A motor drives a screw through a jaw coupling with a rubber spider. Design one hub that serves on both shafts, 3,000 pieces a year.

The shafts are 6.35 mm in diameter, each with a flat 2.7 mm from its axis and at least 7 mm long. They face each other with 9 mm between their ends. The spider between them is 6 mm long and should have 0.5 mm free at each side. It is NBR of 90 Shore A, with a 12 mm core and four legs, 4.4 mm wide and 90° apart, out to 24 mm in diameter. The drive reverses, so there must be no backlash. Torque is 1.2 N m at most. The coupling runs in a bore that is 27 mm at its narrowest. A hex key can reach each hub only from the side, 2.5 mm back from the shaft's end.

Spacing and backlash are the two problems here. The hub is turned from 6061-T6 bar, 25 mm across, and the jaws are then milled.

The shaft's bore is 7 mm deep in an 8 mm body, so the shaft's end stops on a 1 mm floor. Two hubs pushed home leave 9 − 2 = 7 mm between their faces, without a gauge. A 4.5 mm hole pierces the floor.

Each hub has two jaws, 6 mm long, which interleave with the other's. They leave 4 mm for each 4.4 mm leg, so the rubber is always squeezed and reversing opens no gap. At 90 Shore A, a modulus of about 20 MPa, the squeeze of 0.4 mm in 4.4 mm loads each leg to about 1.8 MPa. At 1.2 N m a jaw passes on about 65 N, half as more load on one leg and half as less on the other: 32 N over some 25 mm², 1.3 MPa. One leg then bears about 3.1 MPa and the other keeps 0.5 MPa. The jaws start at 13 mm in diameter, clear of the core, and their tips are chamfered to enter between the legs.

An M4 thread, 4.5 mm from the back face, puts the set screw on the flat and in line with the key.

CAD program (build123d, mm):

```python
"""Coupling hub."""

import math
from build123d import *

LEAD_IN = 0.5
EDGE_BREAK = 0.3
SHAFT_D = 6.35  # NEMA 23 shaft size
HUB_D = 25
HUB_L = 8
HUB_BORE_L = 7  # the shaft's end stops on the floor of this bore
HUB_FLOOR_BORE = 4.5
JAW_L = 6
JAW_BORE = 13
SET_SCREW_Z = 4.5
LEG_W = 4  # room between jaws for a leg of the spider, which is 4.4 wide when free


def stepped(*steps, start=0):
    """Half the section of a round piece or bore: each step is (diameter, z where it ends)."""
    points, z = [(0, start)], start
    for d, end in steps:
        points += [(d / 2, z), (d / 2, end)]
        z = end
    with BuildSketch(Plane.XZ) as section:
        with BuildLine():
            Polyline(*points, (0, z), close=True)
        make_face()
    return section.sketch


def rims(builder, *circles):
    """The round edges square to z that have these (diameter, z)."""
    edges = builder.edges().filter_by(GeomType.CIRCLE)
    return [e for e in edges if any(abs(2 * e.radius - d) < 1e-3 and abs(e.arc_center.Z - z) < 1e-3 for d, z in circles)]


def ring(outside, bore, length, lead_in=0):
    with BuildPart() as piece:
        with BuildSketch():
            Circle(outside / 2)
            Circle(bore / 2, mode=Mode.SUBTRACT)
        extrude(amount=length)
        if lead_in:
            chamfer(piece.edges().filter_by(GeomType.CIRCLE), lead_in)
    return piece.part


with BuildPart() as hub:
    add(ring(HUB_D, HUB_FLOOR_BORE, HUB_L))
    revolve(stepped((SHAFT_D, HUB_BORE_L)), Axis.Z, mode=Mode.SUBTRACT)
    chamfer(rims(hub, (HUB_D, 0), (SHAFT_D, 0)), EDGE_BREAK)
    with BuildSketch(Plane.XY.offset(HUB_L)):  # two jaws, which take the spider's legs between them and the other hub's
        Circle(HUB_D / 2)
        Circle(JAW_BORE / 2, mode=Mode.SUBTRACT)
        with PolarLocations(LEG_W / 2 / math.sin(math.radians(45)), 2):
            jaws = Rectangle(HUB_D, HUB_D, rotation=-45, align=Align.MIN, mode=Mode.PRIVATE)
        add(jaws, mode=Mode.INTERSECT)
    extrude(amount=JAW_L)
    chamfer(hub.edges().group_by(Axis.Z)[-1].filter_by(GeomType.LINE), LEAD_IN)
    with Locations(Plane.YZ.offset(HUB_D / 2)), Locations((0, SET_SCREW_Z)):
        Hole(4 / 2, HUB_D / 2)

result = hub.part
```
